Beside the cargo box of an electric-lift drone run four power leads, each 7 mm thick, and a box being lowered in must not strike them. Design the barrier for one side; 120 are needed a year. Take x from the aircraft's middle, y forward from the main spar and z up from the wing's chord plane. The box's side is at x = 135 and its front end at y = 590, and the nearest lead lies at x = 185. The leads enter at z = -111.5 through a 6 mm plywood frame whose rear face is at y = 617, two of them as far in as x = 147 and 162. They step outboard between y = 612 and 567, climb from y = 545 to reach z = -4 and 8 at y = 150, and turn outboard at y = 70 and 82, ahead of another such frame, whose front face is at 46. They need tying to something.

The barrier only has to take knocks and hold cable ties, so 4 mm plywood is enough, and it can't short a lead if the sheath wears. It is laser-cut in two flat pieces, a guard and a small shield, which are glued together before they go in.

The guard stands at x = 176 to 180, just inside the leads and 41 mm from the box. A strip 44 high at the rear and 85 at the front follows their climb, covering both levels at the rear with at least 10 mm to spare.

Near the front frame two leads must cross from the cargo side to the back. There the top edge drops to z = -130, which leaves 15 mm under the leads, and only a low foot runs on to the frame. A tab 30 high at each end enters the frames by their full 6 mm, at z = 0 and z = -150, and is glued there.

If the strip's lower edge kept 44 below the upper one, the foot would be only 10 mm deep where it leaves the strip, at a sharp corner. It would bear less than a quarter of what the strip does, and a knock would break it there. So the lower edge goes down to z = -170 at y = 545, which makes the foot 40 deep, and the corner has a radius of 5. The foot then bears nine tenths of what the strip does at the rear.

From the front frame back to y = 560 the guard alone would leave the two crossing leads bare on the cargo side, within 25 mm of the box's front corner, where a box lowered askew can strike them. So the shield, 82 long and 75 high from z = -170 up, stands aslant between them and the box. It is 9 mm from the box's corner and at least 5 from the leads, and its top is 13 above them. Its rear end is sanded to a bevel of 35°, so that it lies flat on the guard's inner face from y = 548 to 555, and is glued there on the bench: on one face of the guard for the right side of the aircraft, and on the other for the left. Its front end is glued to the front frame at x = 132, when that frame goes on. The frame is open above z = -124 there, which leaves 46 mm to glue to. This end is cut square and meets the frame by one edge only, so thickened epoxy fills the wedge, which is up to 2.5 mm wide.

The model, in FreeCAD, has the two glued together, for the right side:

```python
"""Lead guard. It stands between the cargo and the lift leads, which are tied to its back.
A shield at its front end covers the two leads that cross there.
Drawn with the guard flat: x here is the aircraft's y, y is the aircraft's z, and z = 0 lies at the aircraft's x = 178."""

import FreeCAD as App
import Part
from FreeCAD import Vector

PLY, THIN_PLY, SHEET = 6, 4, 3
BAY_FRAME_Y = 620
MAIN_FRAME_Y = 43
TAB_L = 30
GUARD_H = 44
GUARD_TAB_Z = (0, -150)
LEAD_RAMP_Y = (545, 150)
GUARD_X = 178
FOOT_R = 5  # in the corner where the foot leaves the strip
SHIELD_Y, SHIELD_X, SHIELD_H = 555, 132, 75  # where the shield meets guard and frame, and its height
BEVEL_L = 6  # by which the shield is drawn on into the guard, so that its end comes out bevelled
BOND = 0.15  # glue line between shield and front frame
BATTERY_FLOOR_Z = -140
INSULATOR_H = 20
LEAD_D = 7
BUS_Z = BATTERY_FLOOR_Z + INSULATOR_H + SHEET


def prism(points, direction):
    """The solid that a flat polygon sweeps along a direction."""
    return Part.Face(Part.makePolygon(points + points[:1])).extrude(direction)


(front, rear), half, (rear_z, front_z) = LEAD_RAMP_Y, GUARD_H / 2, GUARD_TAB_Z
ends, lead_z = (MAIN_FRAME_Y + PLY / 2, BAY_FRAME_Y - PLY / 2), BUS_Z + LEAD_D / 2 + 2
# Lower corners of the shield's outer face
on_guard = Vector(SHIELD_Y, front_z - 20, -THIN_PLY / 2)
on_frame = Vector(ends[1] - BOND, front_z - 20, SHIELD_X - GUARD_X)
along = (on_frame - on_guard).normalize()

outline = [(ends[0], rear_z - half), (rear, rear_z - half), (front, front_z - 20), (ends[1], front_z - 20),
           (ends[1], front_z + 20), (front + 15, front_z + 20), (front + 15, lead_z + half),
           (rear, rear_z + half), (ends[0], rear_z + half)]
guard = prism([Vector(x, y, -THIN_PLY / 2) for x, y in outline], Vector(0, 0, THIN_PLY))
tabs = [Part.makeBox(2 * PLY, TAB_L, THIN_PLY, Vector(x - PLY, y - TAB_L / 2, -THIN_PLY / 2))
        for x, y in zip(ends, GUARD_TAB_Z)]
guard = guard.fuse(tabs).removeSplitter()
foot = Vector(front + 15, front_z + 20, 0)
guard = guard.makeFillet(FOOT_R, [e for e in guard.Edges if (e.CenterOfMass - foot).Length < 0.01])

# The shield, cut apart and glued to the guard
start = on_guard - along * BEVEL_L
inward = Vector(0, 1, 0).cross(along) * THIN_PLY
shield = prism([start, on_frame, on_frame + inward, start + inward], Vector(0, SHIELD_H, 0))

result = guard.fuse(shield).removeSplitter()
Part.show(result)
```
